- Drives a lens's gear ring at a right angle inside an underwater port adapter, and slides in and out of mesh along its own axis.
- Datum: the lens axis; distances are radii from it, with the pinion in mesh.
- Lens gear: module 1, 20° face teeth from 39.5 to 44.5 mm; its pitch plane lies 8.5 mm from the shaft's axis.
- Shaft: 4.6 mm square on 6 mm round, from 42.3 mm to a shoulder at 51 mm; M3 thread in its end.
- A fixed bush face at 57 mm must stop the pinion after 6 mm of outward travel, clear of the gear.
- 1.5 N·m by hand; damp, salty air.
- 600 a year.

A pitch radius of 8.5 mm at module 1 means 17 teeth, which 20° teeth can have without undercut.

Hand torque puts 1500 / 8.5 = 176 N on the teeth, or 176 / (5 × 1 × 0.3) = 118 MPa. Acetal would strip, so it is 6061-T6, anodised.

The pinion is 11.5 mm long, from the shaft's shoulder to the gear's inner edge. Teeth take the first 7 mm and are bevelled 0.8 mm at the tip, so they slide into mesh. The rest is an 11 mm hub, smaller than the 14.5 mm tooth roots, which lets the hob run out. Its end face is the stop against the bush; the teeth then stand at 45.5 mm, 1 mm clear of the gear.

A 7.2 mm recess sinks the screw and washer, so nothing reaches further toward the lens. The 4.75 mm square hole is broached.

The model, in CadQuery:

```python
"""Pinion; z = 0 is its end toward the lens, 39.5 mm from the lens axis in mesh, and z points outward."""

from math import acos, cos, degrees, hypot, radians, sin, tan
import cadquery as cq

shaft_d = 6
square = 4.6
square_play = 0.15
module, teeth, tooth_l, tooth_lead, pinion_l, pinion_hub_d = 1, 17, 7, 0.8, 11.5, 11
backlash, pinion_recess_d, pinion_recess_l = 0.08, 7.2, 2.7


def polar(radius, angle):
    return radius * cos(radians(angle)), radius * sin(radians(angle))


def square_hole(length):
    """The hole that keys the pinion to the shaft."""
    flats = cq.Workplane("XY").rect(square + square_play, square + square_play).extrude(length)
    return cq.Workplane("XY").circle((shaft_d + square_play) / 2).extrude(length).intersect(flats)


pitch_r = module * teeth / 2
base_r, root_r, tip_r = pitch_r * cos(radians(20)), pitch_r - 1.25 * module, pitch_r + module


def half_tooth(r):
    pressure = acos(base_r / r)
    return 90 / teeth + degrees(tan(radians(20)) - radians(20) - tan(pressure) + pressure - backlash / 2 / pitch_r)


radii = [base_r + (tip_r - base_r) * (k / 4) ** 2 for k in range(5)]
pitch_angle = 360 / teeth
root_angle = half_tooth(base_r)

wheel = cq.Workplane("XY").moveTo(*polar(root_r, -root_angle))
for k in range(teeth):
    middle = k * pitch_angle
    rising = [polar(r, middle - half_tooth(r)) for r in radii]
    falling = [polar(r, middle + half_tooth(r)) for r in reversed(radii)]
    wheel = (
        wheel.lineTo(*rising[0])
        .spline(rising[1:], includeCurrent=True)
        .threePointArc(polar(tip_r, middle), falling[0])
        .spline(falling[1:], includeCurrent=True)
        .lineTo(*polar(root_r, middle + root_angle))
        .threePointArc(
            polar(root_r, middle + pitch_angle / 2),
            polar(root_r, middle + pitch_angle - root_angle),
        )
    )

pinion = (
    wheel.close()
    .extrude(tooth_l)
    .edges("|Z")
    .filter(lambda e: abs(hypot(e.Center().x, e.Center().y) - root_r) < 1e-4)
    .fillet(0.3 * module)
)

# the teeth are bevelled where they slide into mesh
bevel = (
    cq.Workplane("XZ")
    .polyline([(tip_r - tooth_lead, 0), (tip_r + 1, 0), (tip_r + 1, tooth_lead + 1)])
    .close()
    .revolve(360, (0, 0, 0), (0, 1, 0))
)

result = (
    pinion.cut(bevel)
    .union(cq.Workplane("XY").circle(pinion_hub_d / 2).extrude(pinion_l))
    .cut(cq.Workplane("XY").circle(pinion_recess_d / 2).extrude(pinion_recess_l))
    .cut(square_hole(pinion_l))
)
```
